Under a microscope's stage, the user turns this part to choose how much light reaches the slide.

- Axle: 4.95 mm shoulder, 6 mm long below the stage, 26 mm from the optical axis. Its head is 9 mm across.
- Bearing: flat ring on the stage, 14.4 to 19 mm across. A spring washer on the axle's head, 0.7 mm high in place, presses the part up against it with 22 N.
- Click: a sprung 3 mm ball, 14.5 mm from the axle on the side away from the optical axis, pushes down with 4.7 N in a click and 5.7 N between clicks. The ball's centre lies 0.4 mm below the bearing ring.
- The light beam here is about 6 mm wide at the highest power and 10 mm at the lowest.
- At least four settings, from narrowed to full beam, each centred by feel.
- Reached with a thumb at the stage's front edge, 31.5 mm from the axle.
- 20,000 a year.

Five settings fit around a circle of 26 mm radius: holes of 3, 4, 5, 7 and 14 mm, in order of size. At the highest power the three smallest narrow the 6 mm beam and the other two pass it whole, which makes the four settings needed. At the lowest the four smallest narrow the 10 mm beam and the largest passes it whole, so all five differ. Holes of 4, 6, 7, 14 and 17 mm would leave only two distinct settings at the highest power, because the four largest pass all or nearly all of the beam.

The disc is 75 mm across, which brings its edge 6 mm out past the stage for the thumb. It is moulded in black ABS, 2.4 mm thick, with a 4 mm deep rim that stiffens it and gives grip.

Five 2 mm holes at 14.5 mm radius catch the ball, each opposite its light hole.

The ball tries to tip the disc about the far edge of the bearing ring with up to 5.7 x 24 = 137 N·mm. The washer resists with 22 x 9.4 = 207 N·mm, because the raised hub is nearly as wide as the ring. A central sleeve, bored 5.2 mm, makes the hub 5.3 mm high and leaves the washer its 0.7 mm.

CAD program (FreeCAD, mm):

```python
"""Diaphragm disc.

The origin is on the axle's centre line, at the plate's upper face, 1.5 mm below the bearing ring; z points up.
DISC_Z and DISC_AXLE_Z are the heights of that face and of the ring above the table.
"""

from math import cos, radians, sin
import FreeCAD as App
import Part
from FreeCAD import Vector

WAVE_GAP = 0.7  # working height of the spring washers
AXLE_D = 5
AXLE_L = 6
AXLE_HEAD_D = 9
DISC_X, DISC_D, DISC_Z, DISC_T, DISC_RIM_H, DISC_HUB_D, DISC_AXLE_Z = -26, 75, 100.2, 2.4, 4, 19, 101.7
APERTURES = (14, 7, 5, 4, 3)  # the last three narrow the 6 mm beam of the highest power
DETENT_R = 14.5
DIMPLE_D = 2


def half_section(*corners):
    """The section of a round piece about z, from corners (diameter, z)."""
    points = [Vector(d / 2, 0, z) for d, z in corners]
    return Part.Face(Part.makePolygon(points + points[:1]))


def polar(r, angle):
    return r * cos(radians(angle)), r * sin(radians(angle))


hub_top, hub_bottom = DISC_AXLE_Z - DISC_Z, DISC_AXLE_Z - DISC_Z - AXLE_L + WAVE_GAP
disc = half_section(
    (AXLE_D + 0.2, hub_top), (DISC_HUB_D - 0.2, hub_top), (DISC_HUB_D, 0), (DISC_D, 0),
    (DISC_D - 0.2, -DISC_RIM_H), (DISC_D - 3.6, -DISC_RIM_H),
    (DISC_D - 3.8, -DISC_T), (DISC_HUB_D - 3.4, -DISC_T),
    (DISC_HUB_D - 3.6, hub_top - DISC_T), (AXLE_HEAD_D + 0.2, hub_top - DISC_T),
    (AXLE_HEAD_D, hub_bottom), (AXLE_D + 0.2, hub_bottom),
).revolve(Vector(0, 0, 0), Vector(0, 0, 1), 360)

# round the rim and the hollow around the sleeve: (edge diameter, fillet radius)
for d, size in ((DISC_D - 0.2, 0.6), (DISC_D - 3.8, 0.6), (DISC_HUB_D - 3.6, 0.5), (AXLE_HEAD_D + 0.2, 0.5)):
    edges = [e for e in disc.Edges if isinstance(e.Curve, Part.Circle) and abs(e.Curve.Radius - d / 2) < 0.01]
    disc = disc.makeFillet(size, edges)

holes = []
for k, d in enumerate(APERTURES):
    for r, angle, hole_d in ((-DISC_X, 72 * k, d), (DETENT_R, 180 + 360 / len(APERTURES) * k, DIMPLE_D)):
        x, y = polar(r, angle)
        holes.append(Part.makeCylinder(hole_d / 2, hub_top + DISC_RIM_H, Vector(x, y, -DISC_RIM_H)))
disc = disc.cut(holes)

result = disc
Part.show(result)
```
